- Middle section of a servo case, 23 x 7 mm with R1 corners, between seams 6.5 and 13 mm behind the shaft face. Depths run from that face, x from mid-length.
- Motor 7 x 13 mm: x −6.9, front at depth 6.8, nose 2.5 x 0.8 mm.
- Gear pins, their knurled rear ends pressed in here: 0.8 mm at x −3.7, 1 mm at −0.35 and 3.35; shims seat at depths 5.43, 10.33, 10.33.
- Turning parts: 3.2 mm hub at x −0.35; 5.30 mm wheel at 3.35; 5.88 mm output gear at 7.35.
- Behind that gear: bearing 6 x 2.3 mm from depth 10.33, bearing 97 N; captive magnet holder, 4.6 mm across, 12.73 to 14.58; sensor board, 5.1 mm wide, at 16.13.
- Front case: recess 6.3 mm wide from depth 5.3; pocket 2.8 mm wide, x 9.4 to 11.05. Rear case: cavity 6 mm wide.
- Control board tongue: 4 x 1 mm, centred at x 0, 1 mm off mid-thickness, from depth 12.
- Four M1 screws pass at 21 x 5 mm.
- 2,000 a year.

This piece holds one end of every gear's axis, so it is milled from 6061-T6. The motor's bore and pilot are cut from the rear. That pilot is then the datum for one front setting with pin holes, spigots and bearing seat.

The motor is as thick as the case. Its 7.06 mm bore leaves room for adhesive, the 2.51 mm pilot centres the nose, and 2.2 mm windows remove the feather edges.

A raised deck and a small tab enter the front case with 0.02 mm of play. The deck also gives the first pin a hole 1.02 mm deep. The output gear's 6.2 mm room leaves 0.4 mm walls.

The bearing seat is 5.995 mm, a light press. Behind it, a lip with a 3.8 mm hole keeps the magnet holder in while the magnet faces the sensor. A tower, 5.96 mm wide, locates the rear case, and a 0.5 mm fence on its end places the sensor board. A 1.25 mm slot takes the control board's tongue.

CAD program (build123d, mm):

```python
"""Middle case. z = 0 is the shaft face and z points out of it, so depths run toward -z. The top case is the front one, the bottom case the rear one."""

import math
from collections import namedtuple
from build123d import *

LENGTH = 23
THICK = 7
CORNER_R = 1
TOP_H = 6.5
MIDDLE_H = 6.5
SEAM_AT = TOP_H + MIDDLE_H
EDGE = 0.1  # here the gap between the output's tail and the magnet
LEAD_IN = 0.3  # across a corner: on spigots and at the motor's bore, and on the diameter of holes
DRILL_POINT = 118  # the lead-ins of holes deep in a pocket are a drill's point
SCREW_CLEAR = 1.1
SCREW_SPAN = (LENGTH - 2 * CORNER_R, THICK - 2 * CORNER_R)
SCREW_SPOTS = [(i * SCREW_SPAN[0] / 2, j * SCREW_SPAN[1] / 2) for i in (-1, 1) for j in (-1, 1)]
OUTPUT_X = 7.35
CENTRES = (3.2, 3.35, 3.7, 4)  # motor to pin 1, pin 1 to 2, pin 2 to 3, pin 3 to the output
MOTOR_X = OUTPUT_X - sum(CENTRES)
PIN_X = {n: OUTPUT_X - sum(CENTRES[n:]) for n in (1, 2, 3)}
FACE = {"A": 0.5, "B": 0.5, "C": 0.7, "D": 1.2, "E": 1.6}
OUTPUT_FACE = 2.9
PIN_BORE = {1: 0.8, 2: 1, 3: 1}  # of the gears and of both cases
END_PLAY = 0.03
SHIM_T = 0.1
SHIM_GAP = END_PLAY + SHIM_T  # thicker or thinner shims set each stack's end play
WHEEL_GAP = 0.3  # wheels that overlap stay 0.18 apart when their stacks float
SHAFT_PLAY = 0.1  # the output's end play, so that the case screws never preload its bearings
ROOF_AT = 1.2
WHEEL_AT = {"A": ROOF_AT + SHIM_GAP}
for before, after in ("AB", "BC", "CD"):
    WHEEL_AT[after] = WHEEL_AT[before] + FACE[before] + WHEEL_GAP
LEDGE_AT = WHEEL_AT["B"] - SHIM_GAP  # the roof steps down beside wheel A, and holds pin 2 there
DECK_AT = WHEEL_AT["D"] + FACE["D"] + WHEEL_GAP
RECESS_AT = DECK_AT - SHIM_GAP
OUTPUT_GEAR_AT = RECESS_AT + 2 * SHAFT_PLAY
WHEEL_AT["E"] = OUTPUT_GEAR_AT + OUTPUT_FACE + 2 * SHAFT_PLAY
FLOOR_AT = WHEEL_AT["E"] + FACE["E"] + SHIM_GAP
PIN_END_AT = {1: 6.45, 2: 11.7, 3: 12.3}
PIN_MOUTH_AT = {1: (ROOF_AT, DECK_AT), 2: (LEDGE_AT, FLOOR_AT), 3: (RECESS_AT, FLOOR_AT)}  # in the top case, in the middle case
GEAR_ROOM = 5.5
PINION_ROOM = 3.5
OUTPUT_ROOM = 6.2
REGISTER = 6.3
SPIGOT_PLAY = 0.02
DECK_END = PIN_X[2] + 0.8
TAB_X = (9.4, 11.05)
TAB_W = 2.8
FINE_CORNER = 0.65  # left by the smallest cutter
MOTOR_D = 7
MOTOR_AT = 6.8
MOTOR_BORE = MOTOR_D + 0.06  # room for the adhesive; the nose locates the motor
MOTOR_MOUTH_X = 1.2  # off the bore's axis: its lead-in fades out before the thin walls beside the windows
MOTOR_MOUTH_R = MOTOR_BORE / 2 + LEAD_IN - MOTOR_MOUTH_X
MOTOR_NOSE = 2.5
NOSE_HOLE = MOTOR_NOSE + 0.01
WINDOW_W = 2.2  # in both broad faces
Bearing = namedtuple("Bearing", "bore outside width ring")
REAR_BEARING = Bearing(2, 6, 2.3, 0.5)  # 692, static rating 99 N: a light press in the case, a slip fit on the shaft
REAR_SEAT = REAR_BEARING.outside - 0.005
REAR_BEARING_AT = FLOOR_AT
TAIL_L = 0.95
MAGNET_H = 1
MAGNET_SUNK = 0.8
CARRIER_AT = REAR_BEARING_AT + REAR_BEARING.width + SHAFT_PLAY
MAGNET_AT = CARRIER_AT + TAIL_L + EDGE
CARRIER_ROOM = 4.9
LIP_AT = MAGNET_AT + MAGNET_SUNK + SHAFT_PLAY / 2
LIP_T = 0.35
LIP_HOLE = 3.8
SENSOR_GAP = 1.35  # from the magnet to the board, of which the chip takes 0.75
SENSOR_AT = MAGNET_AT + MAGNET_H + SENSOR_GAP
SENSOR_W = 5.1
SENSOR_TAIL = 2.9  # from the axis to the flat edge that clocks it
SENSOR_CORNER = 0.8
SENSOR_PLAY = 0.05
FENCE_H = 0.5
TOWER_TAIL = 3.4
TOWER_PLAY = 0.04
CAVITY_W = 6
BOARD_T = 1
BOARD_Y = 0.5  # its solder side, off the mid-plane
TONGUE_W = 4
TONGUE_AT = 12
SLOT_W = 1.25
SLOT_L = TONGUE_W + SLOT_W
CENTRED_UP = (Align.CENTER, Align.CENTER, Align.MIN)
CENTRED_DOWN = (Align.CENTER, Align.CENTER, Align.MAX)


def behind(depth):
    return Plane.XY.offset(-depth)


def level_edges(part, z):
    return part.edges().filter_by(lambda e: abs(e.bounding_box().min.Z - z) < 1e-4 and e.bounding_box().size.Z < 1e-4)


def led_in_hole(d, depth, mouth=None):
    """A flat-bottomed hole from z = 0 down, with its lead-in, to subtract."""
    mouth = mouth or d + LEAD_IN
    with BuildPart() as hole:
        Cylinder(d / 2, depth, align=CENTRED_DOWN)
        Cone(d / 2, mouth / 2, (mouth - d) / 2 / math.tan(math.radians(DRILL_POINT / 2)), align=CENTRED_DOWN)
    return hole.part


def facing_rear(x, depth):
    """A place in a face that looks toward the rear: a hole runs from it toward the shaft face."""
    return Location((x, 0, -depth), (180, 0, 0))


def stadium(x0, x1, width):
    with BuildSketch() as shape:
        with Locations(((x0 + x1) / 2, 0)):
            SlotCenterToCenter(x1 - x0, width)
    return shape.sketch


def motor_seat():
    """The motor's bore breaks 0.03 through both broad faces; the windows take away its feather edges."""
    with BuildSketch() as shape:
        with Locations((MOTOR_X, 0)):
            Circle(MOTOR_BORE / 2)
            Rectangle(WINDOW_W, THICK + 1)
    return shape.sketch


def deck_outline():
    with BuildSketch() as shape:
        with Locations((MOTOR_X, 0)):
            Circle((REGISTER - SPIGOT_PLAY) / 2)
            Rectangle(DECK_END - MOTOR_X, REGISTER - SPIGOT_PLAY, align=(Align.MIN, Align.CENTER))
        fillet(shape.vertices().group_by(Axis.X)[-1], FINE_CORNER)
    return shape.sketch


def tab_outline(play=SPIGOT_PLAY):
    with BuildSketch() as shape:
        with Locations((sum(TAB_X) / 2, 0)):
            RectangleRounded(TAB_X[1] - TAB_X[0] - play, TAB_W - play, FINE_CORNER)
    return shape.sketch


def tower_outline():
    """The spigot that carries the sensor and locates the bottom case."""
    width = CAVITY_W - TOWER_PLAY
    with BuildSketch() as shape:
        with Locations((OUTPUT_X, 0)):
            Circle(width / 2)
            Rectangle(TOWER_TAIL, width, align=(Align.MAX, Align.CENTER))
        fillet(shape.vertices().group_by(Axis.X)[0], SENSOR_CORNER)
    return shape.sketch


with BuildPart() as case:
    with BuildSketch(behind(TOP_H)):
        RectangleRounded(LENGTH, THICK, CORNER_R)
    extrude(amount=-MIDDLE_H)
    # gear deck and tab, which are the spigot for the top case
    with BuildSketch(behind(TOP_H)):
        add(deck_outline())
        add(tab_outline())
    extrude(amount=TOP_H - DECK_AT)
    chamfer(level_edges(case, -DECK_AT), LEAD_IN)
    # sensor tower, with a fence round the board's flat end
    with BuildSketch(behind(SEAM_AT)):
        add(tower_outline())
    extrude(amount=SEAM_AT - SENSOR_AT - FENCE_H)
    with BuildSketch(behind(SENSOR_AT)):
        with Locations((OUTPUT_X, 0)):
            RectangleRounded(2 * (SENSOR_TAIL + SENSOR_PLAY), SENSOR_W + 2 * SENSOR_PLAY, SENSOR_CORNER)
            Rectangle(THICK, THICK, align=(Align.MIN, Align.CENTER))
    extrude(amount=-FENCE_H, mode=Mode.SUBTRACT)
    # rooms of pinion D, wheel E and the output gear
    with BuildSketch(behind(FLOOR_AT)):
        add(stadium(PIN_X[2], PIN_X[3], PINION_ROOM))
        add(stadium(PIN_X[3], OUTPUT_X, GEAR_ROOM))
        with Locations((OUTPUT_X, 0)):
            Circle(OUTPUT_ROOM / 2)
    extrude(amount=TOP_H, mode=Mode.SUBTRACT)
    for n, x in PIN_X.items():
        with Locations((x, 0, -PIN_MOUTH_AT[n][1])):
            add(led_in_hole(PIN_BORE[n], PIN_END_AT[n] - PIN_MOUTH_AT[n][1]), mode=Mode.SUBTRACT)
    # rear bearing's seat, the carrier's room, its lip, and the room of the sensor chip
    with Locations((OUTPUT_X, 0, -FLOOR_AT)):
        Cone(REAR_SEAT / 2, OUTPUT_ROOM / 2, LEAD_IN, align=CENTRED_DOWN, mode=Mode.SUBTRACT)
        for d, depth in ((REAR_SEAT, FLOOR_AT + REAR_BEARING.width), (CARRIER_ROOM, LIP_AT), (LIP_HOLE, SENSOR_AT)):
            Cylinder(d / 2, depth - FLOOR_AT, align=CENTRED_DOWN, mode=Mode.SUBTRACT)
    with Locations((OUTPUT_X, 0, -LIP_AT - LIP_T)):
        Cylinder(CARRIER_ROOM / 2, MIDDLE_H, align=CENTRED_DOWN, mode=Mode.SUBTRACT)
    # motor's bore, and the pilot for its nose
    with BuildSketch(behind(MOTOR_AT)):
        add(motor_seat())
    extrude(amount=-MIDDLE_H, mode=Mode.SUBTRACT)
    with Locations(*[(MOTOR_X + way * MOTOR_MOUTH_X, 0, -SEAM_AT) for way in (-1, 1)]):
        Cone(MOTOR_MOUTH_R, 0, MOTOR_MOUTH_R, align=CENTRED_UP, mode=Mode.SUBTRACT)
    with Locations(facing_rear(MOTOR_X, MOTOR_AT)):
        add(led_in_hole(NOSE_HOLE, MOTOR_AT - DECK_AT, MOTOR_NOSE + LEAD_IN), mode=Mode.SUBTRACT)
    # slot for the control board's tongue
    with BuildSketch(behind(TONGUE_AT)):
        with Locations((0, BOARD_Y + BOARD_T / 2)):
            SlotOverall(SLOT_L, SLOT_W)
    extrude(amount=-MIDDLE_H, mode=Mode.SUBTRACT)
    with Locations(behind(TOP_H)), Locations(*SCREW_SPOTS):
        Hole(SCREW_CLEAR / 2, MIDDLE_H)

result = case.part
```
